Under the front edge of a carriage's 8 mm steel top plate, a bracket for a water line must hang and be adjustable along the pipe. The datum is the top plate's right end and underside. Two M8 screws clamp the bracket, 25 and 41 mm below the underside, and must travel together from 13 to 71 mm in from the end. The hose pulls with 50 N at 236 mm behind this part, which makes 12 N m. The part is joined to the top plate for good and must not stand out in front of it. Spray and grit are usual, and the yearly number is 40.

The screws move in one direction only, so a flat plate with two level slots is enough. I laser-cut it from 8 mm S235, which welds readily to the top plate. Once welded, the two are painted together against the spray.

The plate is 89 mm long and 51 high. Its slots are 8.5 mm wide and 66 long, which gives an 8 mm screw its 58 mm of travel. Two slots 16 mm apart keep the bracket level; with one it could turn about its screw.

The weakest place is beside the slots, where end strips of 14 and 9 mm remain. With the screws at the right end of their travel, the narrow strip takes nearly all of the 12 N m: 9 x 8² / 6 = 96 mm³ gives 125 MPa, just over half the yield.

The front face is flush with the top plate's edge, so a fillet there would stand out. A 3 mm bevel along the upper front edge takes that weld instead; the rear gets a plain fillet.

The model, in build123d:

```python
"""Slot plate. Welded under the front edge of the top plate: in a bevel at the front, and with a fillet behind.

The top plate's right end is at x = 48 and its underside at y = 33; the rear face lies on z = 0, and z points to the front.
"""

from build123d import *

DECK = 24
COLUMN_L = 190
PLATE_T = 8
TOP_Z = DECK + COLUMN_L
SLOT_W = 8.5
SLOT_PLATE_X, SLOT_PLATE_H, WELD_BEVEL, OFFSET_Z, OFFSET_RANGE = (76, 165), 51, 3, (173, 189), (-23, 35)
HANGER_X = 117
OFFSET_MID = sum(OFFSET_Z) / 2
SLOT_PLATE_TOP = TOP_Z - OFFSET_MID
OFFSET_HOLES = [(0, z - OFFSET_MID) for z in OFFSET_Z]

with BuildPart() as plate:
    with BuildSketch():
        with Locations((sum(SLOT_PLATE_X) / 2 - HANGER_X, SLOT_PLATE_TOP - SLOT_PLATE_H / 2)):
            RectangleRounded(SLOT_PLATE_X[1] - SLOT_PLATE_X[0], SLOT_PLATE_H, 1)
        with Locations(*[(sum(OFFSET_RANGE) / 2, z) for _, z in OFFSET_HOLES]):
            SlotCenterToCenter(OFFSET_RANGE[1] - OFFSET_RANGE[0] - (SLOT_W - 8), SLOT_W, mode=Mode.SUBTRACT)
    extrude(amount=PLATE_T)
    with BuildSketch(Plane.YZ):
        with Locations((SLOT_PLATE_TOP, PLATE_T)):
            RegularPolygon(WELD_BEVEL, 4)
    extrude(amount=HANGER_X, both=True, mode=Mode.SUBTRACT)

result = plate.part
```
